- Throttles the air that leaves a cylinder chamber, and so sets the piston's speed.
- Datum: the valve seat, a sharp-edged 4 mm hole, at height 0; outward is positive.
- Sleeve: 5.8 bore from 6 to 10.2, then an M5 x 0.5 thread up to 15. The step at 10.2 must stop the needle after 1.5 of lift.
- An O-ring, 4 x 1, seals the needle in the 5.8 bore.
- A lock nut occupies 15 to 19.7; the needle must show beyond it even when shut.
- Wanted: about 6 mm² open after two turns, and fully shut at zero.
- Set by hand with a hexagon key; 10 bar.
- Two in each cylinder: 10,000 a year.

Two turns lift the needle only 1 mm, so the cone must be blunt. At 35 degrees a side, the gap to a 4 mm edge is π × 0.574 × (4 - 0.47) = 6.4 mm², as wanted. The third turn brings it to 8.9.

A 5.6 collar, from 5.8 to 8.7, carries the O-ring in a 4.2 groove. Its upper face meets the sleeve's step after exactly 1.5, so the needle cannot be blown or wound out. Above the collar a short relief ends the M5 x 0.5 thread.

The top is at 21, which leaves 1.3 showing above the lock nut when the valve is shut. It has a 2.5 hexagon socket, 3 deep.

It is turned from free-cutting brass in one piece, the socket is broached, and it is nickel-plated.

The part in build123d (millimetres):

```python
"""Speed needle."""

import math
from build123d import *

LEAD = 0.5  # lead-in chamfers
SLIP = 0.04  # clearance of the socket round its key, at each flat
SMALL_CORD_ROOM = 0.8
SEAT_D = 4
NEEDLE_THREAD = 5
SPEED_TOP = 21
KEY_AF = 2.5
KEY_DEPTH, KEY_DRILL_L = 3, 4
SPEED_TAPER = 35
NEEDLE_STEM, NEEDLE_CONE = 5, 1.3
COLLAR_D, COLLAR_FROM, COLLAR_TO = 5.6, 5.8, 8.7
NEEDLE_GLAND_W = 1.3
NEEDLE_RELIEF_D, NEEDLE_RELIEF_L = 4.2, 1.5
SLEEVE_BORE = 5.8  # the needle's O-ring runs in it


def tan(degrees):
    return math.tan(math.radians(degrees))


def half_section(*points, rounds=()):
    """Half of a round piece's section, from (diameter, z) corners; rounds: (corner's index, radius)."""
    with BuildSketch(Plane.XZ) as half:
        Polygon(*[(d / 2, z) for d, z in points], align=None)
        for index, radius in rounds:
            d, z = points[index]
            fillet(half.vertices().sort_by_distance((d / 2, z, 0))[0], radius)
    return half.sketch


def groove(root, outside, z, width):
    """Section of a plain groove that starts at z."""
    return half_section((root, z), (outside, z), (outside, z + width), (root, z + width))


NEEDLE_GLAND_D = SLEEVE_BORE - 2 * SMALL_CORD_ROOM
NEEDLE_GLAND_Z = (COLLAR_FROM + COLLAR_TO) / 2


def needle_point(taper):
    """Cone, stem and collar; the collar keeps the needle captive in its sleeve."""
    cone = [(SEAT_D - 2 * NEEDLE_CONE * tan(taper), -NEEDLE_CONE), (NEEDLE_STEM, (NEEDLE_STEM - SEAT_D) / 2 / tan(taper))]
    return [*cone, (NEEDLE_STEM, COLLAR_FROM), (COLLAR_D, COLLAR_FROM), (COLLAR_D, COLLAR_TO)]


def needle_stud(top):
    return [(NEEDLE_THREAD, COLLAR_TO), (NEEDLE_THREAD, top - LEAD), (NEEDLE_THREAD - 2 * LEAD, top)]


taper = SPEED_TAPER
top = SPEED_TOP

with BuildPart() as screw:
    revolve(half_section((0, -NEEDLE_CONE), *needle_point(taper), *needle_stud(top), (0, top)), Axis.Z)
    revolve(groove(NEEDLE_GLAND_D, SLEEVE_BORE, NEEDLE_GLAND_Z - NEEDLE_GLAND_W / 2, NEEDLE_GLAND_W), Axis.Z, mode=Mode.SUBTRACT)
    revolve(groove(NEEDLE_RELIEF_D, SLEEVE_BORE, COLLAR_TO, NEEDLE_RELIEF_L), Axis.Z, mode=Mode.SUBTRACT)
    with Locations((0, 0, top)):
        Hole(KEY_AF / 2, KEY_DRILL_L)
    with BuildSketch(Plane.XY.offset(top)):
        RegularPolygon(KEY_AF / 2 + SLIP, 6, major_radius=False)
    extrude(amount=-KEY_DEPTH, mode=Mode.SUBTRACT)

result = screw.part
```
